This wall closes the rear of a robot's hull and holds up the deck there. It stands on the hull's top sheet, between two side plates 394 mm apart, and joins all three, which are mild steel. The deck's underside is 186.6 mm above that sheet. Measured from the wall's outer face and the hull's centre line, the deck's four M5 screws come down 13 mm outboard, at y = ±77 and ±104.

A robot arm on the deck puts up to 100 N m into it, shared with a second wall 494 mm away. The front wall is bent to the same shape, and drive units are lowered in right beside its inner face, so nothing may stick out there. Sensor leads pass through on the centre line, 120 mm up, in a bush for a 32 mm hole. The air is humid; 20 are needed a year.

The arm's moment becomes a push or pull of 100/0.494 = about 200 N at each wall. That is little for a welded sheet, so 1.9 mm S235 is enough, laser-cut and bent once. It welds to the steel around it and is coated with the hull.

The bend makes a 24 mm flange under the deck. It points outward, because an inward one would narrow the way in for the drive units at the front. The deck's screws pull on this flange, and 1.9 mm is too thin for a good M5 thread. Four 6.4 mm holes therefore take clinch nuts.

The wall fills the full 394 mm between the sides, so its edges can be welded along their height. The 32 mm hole for the bush is cut with the outline.

CAD program (FreeCAD, mm):

```python
"""End wall."""

import math

import FreeCAD as App
import Part
from FreeCAD import Vector

G14 = 1.9
G11 = 3.04
PLATE_6 = 6.35
CLINCH_HOLE = {3: 4.2, 4: 5.4, 5: 6.4}
BUSH_HOLE = 32
END_Z = 174
HULL_Y, HULL_R = 200, 68
HULL_IN = HULL_Y - G11
SHOULDER_OF_HULL = END_Z + HULL_R
WALL_FLANGE, WALL_SCREW, WALL_SCREW_Y = 24, 13, (-104, -77, 77, 104)
DECK_Z = 435
UNDER_DECK = DECK_Z - PLATE_6
PANEL_Z = 362
DOWN = Vector(0, 0, -1)
WEST = Vector(-1, 0, 0)


def folded(width, height, t, r, y):
    """The section of a bent sheet, t thick, with inner radius r."""
    x, z = r, height - t - r  # centre of the bend

    def bend(radius):
        d = radius * math.sqrt(0.5)
        return Part.Arc(Vector(x - radius, y, z), Vector(x - d, y, z + d), Vector(x, y, z + radius))

    edges = [
        Part.LineSegment(Vector(0, y, 0), Vector(0, y, z)),
        bend(r),
        Part.LineSegment(Vector(x, y, height - t), Vector(width, y, height - t)),
        Part.LineSegment(Vector(width, y, height - t), Vector(width, y, height)),
        Part.LineSegment(Vector(width, y, height), Vector(x, y, height)),
        bend(r + t),
        Part.LineSegment(Vector(-t, y, z), Vector(-t, y, 0)),
        Part.LineSegment(Vector(-t, y, 0), Vector(0, y, 0)),
    ]
    return Part.Face(Part.Wire([e.toShape() for e in edges]))


def drilled(shape, points, way, d, depth):
    return shape.cut([Part.makeCylinder(d / 2, depth, Vector(*p), way) for p in points])


high = UNDER_DECK - SHOULDER_OF_HULL
part = folded(WALL_FLANGE, high, G14, 2, -HULL_IN).extrude(Vector(0, 2 * HULL_IN, 0))
part = drilled(part, [(WALL_SCREW, y, high) for y in WALL_SCREW_Y], DOWN, CLINCH_HOLE[5], G14)
part = drilled(part, [(0, 0, PANEL_Z - SHOULDER_OF_HULL)], WEST, BUSH_HOLE, G14)

result = part
Part.show(result)
```
